Across each end of a rolling rack, this member ties two posts to two casters and two levelling feet; 8,000 are needed a year, and racks of every height will use it. Measured from the middle of its underside, the post faces stand 19.5 mm to the outside, from 254.5 to 300 along, with M8 bolts through them at 285 along, 17 and 53 up; the posts' sides run back from there at 298, to 26 past the middle, and beams 25 wide lie against them, 3 up, with 2 mm end walls that reach in to 268 behind the post faces, and an 11 mm hole underneath over each inner outboard caster screw. Caster plates below take M6 screws 44.5 by 76 apart, centred 262.75 along, the inner outboard one reachable only from below; M12 feet stand 196 along, in nuts under 6 mm plates, 38.8 wide and welded in 9 up, with stems rising to 65, equipment begins at 68, an M6 earth terminal goes on the inner side, and each post brings 1.33 kN down and 45 Nm sideways.

Each foot stands 89 mm inboard of the post bolts, so the member bends: 1.33 kN × 89 mm = 118 Nm, and 163 Nm with the 45 Nm sideways. A hat section 45 mm wide and 66 mm high, with 30 mm brims for the casters, has about 9,000 mm³ across the foot hole, which gives 18 MPa. It also stays below the equipment.

The hat is too narrow and deep for a brake punch, so a progressive die forms it from 3 mm DC01. Sharing it between rack heights helps to pay for the die.

Crown and inner wall stop 272 mm from the middle to let posts and beams in. The outer wall runs on to take both bolts, and the inner brim runs on as a tongue under the beam. There a drawn collar gives the hidden caster screw 4.5 mm of thread. The notch beside the tongue has a 3 mm root radius and is still the weak spot.

A 16 mm crown hole clears the foot's stem, and an 8 mm hole in the inner wall locates the earth nut.

The model, in OpenSCAD:

```openscad
// Base bracket. Origin: the middle of its underside; the wall that takes the corner bolts is at -y.

$fn = 96;
eps = 0.01;

T = 2;                                      // cold-rolled steel, thicker in the base brackets
BASE_T = 3;
R = 1.5;                                    // inside radius of their bends
BASE_R = 3;
BEND = R + T;
BASE_BEND = BASE_R + BASE_T;
PAST = T / 2;                               // cut-outs reach this far past a bend
CORNER = 3;                                 // radius on the brackets' free corners and in the root of their notches
M6_HOLE = 7;
M8_HOLE = 9;
WIDTH = 600;
CASTER_H = 73;
WEB_X = WIDTH / 2 - T;                      // the beams lie against the sides of the posts
NUT_IN = 13;                                // corner bolts: from the beam's outside, and apart
BOLT_ROWS = 36;
BOLT_IN = T + NUT_IN;
SLEEVE_W = 25;                              // the outer sleeve of a beam
SLEEVE_H = 64;
BEAM_Z = CASTER_H + BASE_T + SLEEVE_H / 2;
BOLT_Z = [for (s = [-1, 1]) BEAM_Z + s * BOLT_ROWS / 2];
POST_W = 50;
FACE_X = WIDTH / 2 - POST_W + BEND + PAST;  // inner edge of the face where the mounting flange is cut back
HAT_W = 45;
HAT_H = 66;
BRIM = 30;
CROWN_X = WEB_X - SLEEVE_W - PAST;          // crown and inner wall end beside the sleeve
TONGUE_Y = HAT_W / 2 + BASE_R + CORNER;     // the inner brim runs on under the sleeve
COLLAR_H = 1.5;                             // drawn from that tongue and tapped M6, for a caster screw from below
CROWN_GAP = 9;                              // the post's face passes between outer wall and crown
SLIT_X = FACE_X - PAST;
SLIT_Z = HAT_H - BASE_BEND - BASE_T / 2;    // foot of the relief there
FOOT_X = 196;
FOOT_HOLE = 16;
EARTH_Z = 17;                               // DIN 929 M6 weld nut, for the ring terminal of an earth lead
EARTH_HOLE = 8;
PLATE_HOLES = [44.5, 76];
CASTER_X = WIDTH / 2 - BOLT_IN - PLATE_HOLES[0] / 2;
BRIM_HOLES = [for (a = [-1, 1], b = [-1, 1])
    [CASTER_X + a * PLATE_HOLES[0] / 2, b * PLATE_HOLES[1] / 2]];     // the last is the collar
SCREW_D = 6;

outer = -HAT_W / 2;

// Points of an arc about c, from angle a to angle b.
function arc(c, r, a, b, n = $fn / 4) =
    [for (i = [0 : n]) let (t = a + (b - a) * i / n) c + r * [cos(t), sin(t)]];

// A box between two values on each axis.
module block(x, y, z) {
    translate([x[0], y[0], z[0]])
        cube([x[1] - x[0], y[1] - y[0], z[1] - z[0]]);
}

module both_ends() {
    for (s = [0, 1]) mirror([s, 0, 0]) children();
}

// half of the hat section, from the middle of the crown out to the brim and back
module half_section() {
    top = [HAT_W / 2 - BASE_BEND, HAT_H - BASE_BEND];
    bottom = [HAT_W / 2 + BASE_R, BASE_BEND];
    polygon(concat(
        [[0, HAT_H]],
        arc(top, BASE_BEND, 90, 0),
        arc(bottom, BASE_R, 180, 270),
        [[HAT_W / 2 + BRIM, BASE_T], [HAT_W / 2 + BRIM, 0]],
        arc(bottom, BASE_BEND, 270, 180),
        arc(top, BASE_R, 0, 90),
        [[0, HAT_H - BASE_T]]
    ));
}

module hat() {
    rotate([90, 0, 90])
        linear_extrude(WIDTH, center = true)
            for (s = [0, 1]) mirror([s, 0]) half_section();
}

// rounds the free corners of the brims
module brim_corners() {
    for (s = [0, 1]) mirror([0, s, 0])
        translate([WIDTH / 2 - CORNER, HAT_W / 2 + BRIM - CORNER, -eps])
            linear_extrude(BASE_T + 2 * eps)
                difference() {
                    square(CORNER + eps);
                    circle(CORNER);
                }
}

// clearance for the sleeve and the post's face
module clearance() {
    y = outer + CROWN_GAP - eps;
    translate([0, 0, -eps])
        linear_extrude(HAT_H + 2 * eps)
            hull() {
                translate([CROWN_X + CORNER, TONGUE_Y - CORNER]) circle(CORNER);
                translate([CROWN_X, y]) square([WIDTH / 2 + eps - CROWN_X, eps]);
                translate([WIDTH / 2, y]) square([eps, TONGUE_Y - y]);
            }
    block([SLIT_X, WIDTH / 2 + eps], [outer - eps, outer + CROWN_GAP], [SLIT_Z, HAT_H + eps]);
}

difference() {
    union() {
        difference() {
            hat();
            both_ends() {
                brim_corners();
                clearance();
            }
        }
        both_ends() {
            block([SLIT_X + BASE_T, WIDTH / 2], [outer, outer + BASE_T], [SLIT_Z - eps, HAT_H]);
            translate(BRIM_HOLES[3])
                cylinder(d = SCREW_D + BASE_T, h = BASE_T + COLLAR_H);
        }
    }

    both_ends() {
        // corner bolts
        for (z = BOLT_Z)
            translate([WIDTH / 2 - BOLT_IN, outer - eps, z - CASTER_H])
                rotate([-90, 0, 0])
                    cylinder(d = M8_HOLE, h = BASE_T + 2 * eps);

        // caster screws
        for (i = [0 : 2])
            translate([BRIM_HOLES[i][0], BRIM_HOLES[i][1], -eps])
                cylinder(d = M6_HOLE, h = BASE_T + 2 * eps);
        translate([BRIM_HOLES[3][0], BRIM_HOLES[3][1], -eps])
            cylinder(d = SCREW_D, h = BASE_T + COLLAR_H + 2 * eps);

        // foot
        translate([FOOT_X, 0, -eps])
            cylinder(d = FOOT_HOLE, h = HAT_H + 2 * eps);
    }

    // earth lead, in the inner wall
    translate([0, -outer - BASE_T - eps, EARTH_Z])
        rotate([-90, 0, 0])
            cylinder(d = EARTH_HOLE, h = BASE_T + 2 * eps);
}
```
